For a patient with fragile skin, a leg brace holds the right thigh in a closed cuff, and this is its front half, three a year, each to a patient's cast. Measured from the knee axis upward, the thigh with its 3 mm lining is 81 mm wide and 37.5 mm deep in front of the seam at 80 mm, growing to 101 and 43.5 mm at 285 mm; the lining is felt, reaches from 91 to 224 mm and stops 13 mm short of each seam; the kneecap must stay free below 80 mm and the groin above 240 mm on the inner side, and an outer band leaves 104 mm of width from 73 to 180 mm. On both seams, hinges 28 mm square and 1.5 mm thick sit at 108 and 205 mm, with 3 mm rivets 9 mm in front of the seam and 8.5 mm above and below each hinge's middle, and the cuff passes on up to 200 N.

The shape follows one patient's cast, so a mould would serve once. Printing in PA12 takes the cast's form directly and adds the hinge seats in the same build.

The wall is 2.5 mm, so the shell stays inside the band with room for the hinges. At each hinge the curved wall is built out to a flat seat about 13 mm wide and 27 mm high, with two 3.3 mm rivet holes, so that the flat leaves bear fully. Wider pockets from inside leave 3 mm under each rivet.

The lower edge lies at 89 mm in front and rises to 92 mm at the seams, clear of the kneecap. The top sweeps from 272 mm on the outside down to about 230 mm on the inside, which supports the thigh high up and leaves the groin free. The seam edge is cut back 0.5 mm, half of the gap to the rear shell. It is painted.

Square edges can hurt fragile skin, so all round the shell the edges toward the skin are rounded to 1 mm, and so are the corners between them.

The rivet heads can hurt it too: 1.8 mm high in pockets about 0.4 mm deep, they stand 1.4 mm out of the inner face where the lining leaves them bare. The lining's designer is therefore asked for more felt, 3 mm thick like the lining and glued in after riveting: a strip 11.5 mm wide along each seam, from the lining to the rounded edge, and a piece above 224 mm up to the top edge. Laid straight over the heads it would press 1.4 mm into the thigh, so the strips are two layers of 1.5 mm, the lower one with a 7 mm hole round each head. The lining still lacks this felt; until it is in, the cuff must not be worn.

The part in build123d (millimetres):

```python
"""Thigh shell."""

from collections import namedtuple
from functools import cache
from math import cos, radians, sin
from build123d import *

THIGH_TUBE_D = 22
LONG_SPACER = 9
Cuff = namedtuple("Cuff", "screws tube_x tube_d spacer back row")  # the outer band's fixing; the shell's form does not use it
THIGH_CUFF = Cuff((89, 164), 0, THIGH_TUBE_D, LONG_SPACER, 14, (-2, -1, 0, 1, 2))
Shell = namedtuple("Shell", "cuff rows y low high hinges pad")
THIGH_SHELL = Shell(THIGH_CUFF, ((80, 43, 72.5, 40), (130, 45.5, 72.5, 42), (180, 49, 72.5, 44), (230, 52, 76, 45), (285, 53, 80, 46)), -8, (86, 104), (272, 226), (108, 205), 5)
SHELL_T = 2.5
SHELL_SEAM = 1
HINGE = (28, 28, 1.5)
HINGE_LIFT = 0.5
HINGE_RIVETS = (9, 8.5)
FULLNESS = 2.5
SHELL_HOLE = 3.3
SKIN_EDGE = 1  # the radius of the edges toward the wearer's fragile skin
BELOW = (Align.CENTER, Align.CENTER, Align.MAX)


def polar(radius, angle):
    return radius * cos(radians(angle)), radius * sin(radians(angle))


def half_section(*corners):
    """Half the section of a turned piece, from corners (diameter, z) or (diameter, z, chamfer)."""
    points, outline = [Vector(corner[0] / 2, corner[1]) for corner in corners], []
    for k, (corner, point) in enumerate(zip(corners, points)):
        neighbours = (points[k - 1], points[(k + 1) % len(points)])
        outline += [point + (n - point).normalized() * corner[2] for n in neighbours] if len(corner) > 2 else [point]
    with BuildSketch(Plane.XZ) as section:
        Polygon(*outline, align=None)
    return section.sketch


def turned(*corners):
    with BuildPart() as piece:
        revolve(half_section(*corners), Axis.Z)
    return piece.part


def mirrored(place, about=Plane.YZ):
    """The same place on the other side, for a piece that is symmetric about that plane of its own."""
    def image(*point):
        twin = Vector(point) - about.z_dir * 2 * (Vector(point) - about.origin).dot(about.z_dir)
        x, y, z = (place * Pos(twin)).position
        return Vector(-x, y, z)

    origin = image(0, 0, 0)
    return Location(Plane(origin, image(1, 0, 0) - origin, image(0, 0, 1) - origin))


def between(rows, z):
    """Half width and depths at any height, on a smooth curve through the rows."""
    k = max(i for i in range(len(rows) - 1) if rows[i][0] <= z or i == 0)
    before, a, b, after = rows[max(k - 1, 0)], rows[k], rows[k + 1], rows[min(k + 2, len(rows) - 1)]
    h = b[0] - a[0]
    t = (z - a[0]) / h
    return [(1 + 2 * t) * (1 - t) ** 2 * a[i] + t * (1 - t) ** 2 * h * (b[i] - before[i]) / (b[0] - before[0])
            + t * t * (3 - 2 * t) * b[i] + t * t * (t - 1) * h * (after[i] - a[i]) / (after[0] - a[0]) for i in (1, 2, 3)]


def girth(rows, z, wall=0.0, seam=180):
    """Points round a body's section."""
    wide, behind, ahead = (size - wall for size in between(rows, z))
    points = []
    for k in range(32):
        x, y = polar(1, seam + k * 360 / 32)
        r = (abs(x) ** FULLNESS + abs(y) ** FULLNESS) ** (-1 / FULLNESS)
        points.append((wide * r * x, (behind if y > 0 else ahead) * r * y, z))
    return points


@cache
def body_form(rows, wall=0.0, seam=180):
    """The cuff's outer form, drawn in by a wall. The rows are the wearer's cast with 3 mm of lining and the 2.5 mm wall added."""
    low, high = rows[0][0], rows[-1][0]
    count = round((high - low) / 28)
    heights = [low + (high - low) * k / count for k in range(count + 1)]
    return Solid.make_loft([Wire([Edge.make_spline(girth(rows, z, wall, seam), periodic=True, parameters=list(range(33)))]) for z in heights])


def other_radius(value, radius):
    return max(1 - abs(value / radius) ** FULLNESS, 0) ** (1 / FULLNESS)


def flank_point(rows, y, z, wall=0.0):
    wide, behind, ahead = (size - wall for size in between(rows, z))
    return Vector(wide * other_radius(y, behind if y > 0 else ahead), y, z)


def flank_place(rows, y, z, lift):
    """A place over the flank: x round the body toward the front, z outward."""
    here = flank_point(rows, y, z)
    forward, rise = flank_point(rows, y - 1, z) - flank_point(rows, y + 1, z), flank_point(rows, y, z + 5) - flank_point(rows, y, z - 5)
    return Location(Plane(here, forward, rise.cross(forward))) * Pos(0, 0, lift)


def rivet_ways(seats):
    return [place * turned((0, 1), (SHELL_HOLE, 1), (SHELL_HOLE, -grip), (7, -grip), (7, -24), (0, -24)) for place, grip in seats]


def hinge_places(shell):
    """On the outer and the inner seam; x is forward."""
    outer = [flank_place(shell.rows, 0, z, HINGE_LIFT) for z in shell.hinges]
    return outer + [mirrored(place, Plane.XZ) for place in outer]


def hinge_rivets(half):
    """half: 1 for the front leaf, -1 for the rear one."""
    return [Pos(half * HINGE_RIVETS[0], side * HINGE_RIVETS[1], 0) for side in (1, -1)]


HINGE_GRIP = 4.5


def make_cuff_half(shell, half):
    places, wide, deep = hinge_places(shell), shell.rows[-1][1] + 5, shell.rows[-1][2] + 5
    seats = [(place * rivet, HINGE_GRIP - HINGE[2]) for place in places for rivet in hinge_rivets(half)]
    (outer, inner), (front, rear), seam = shell.high, shell.low, -half * SHELL_SEAM / 2
    with BuildPart() as piece:
        add(body_form(shell.rows, 0, 90 * half))
        with Locations(*places):
            Box(HINGE[0] - 1, HINGE[1] - 1, 8, align=BELOW)
        add([body_form(shell.rows, SHELL_T, 90 * half), *rivet_ways(seats)], mode=Mode.SUBTRACT)
        with BuildSketch(Plane.XZ):
            with BuildLine():
                Polyline((wide, outer), (wide, front - 5), (-wide, front - 5), (-wide, inner))
                Spline((-wide, inner), (-0.45 * wide, inner + 0.45 * (outer - inner)), (0.3 * wide, outer - 0.1 * (outer - inner)), (wide, outer))
            make_face()
        extrude(amount=deep, both=True, mode=Mode.INTERSECT)
        with BuildSketch(Plane.YZ):
            low = {1: front, -1: rear}
            Polygon((seam, (2 * front + rear) / 3), (seam, outer + 5), (-half * deep, outer + 5), (-half * deep, low[half]), align=None)
        extrude(amount=wide, both=True, mode=Mode.INTERSECT)
        # the inner face's rim, and the short edges through the wall at its corners
        inside = piece.faces().sort_by_distance((0, -half * 20, sum(shell.hinges) / 2))[0]
        corners = inside.outer_wire().vertices()
        fillet(piece.edges().filter_by(lambda e: min(e.distance_to(corner) for corner in corners) < 0.01), SKIN_EDGE)
    return piece.part


left = make_cuff_half(THIGH_SHELL, 1)
about = Plane.YZ

with BuildPart() as piece:
    add(left)
    mirror(about=about, mode=Mode.REPLACE)

result = piece.part
```
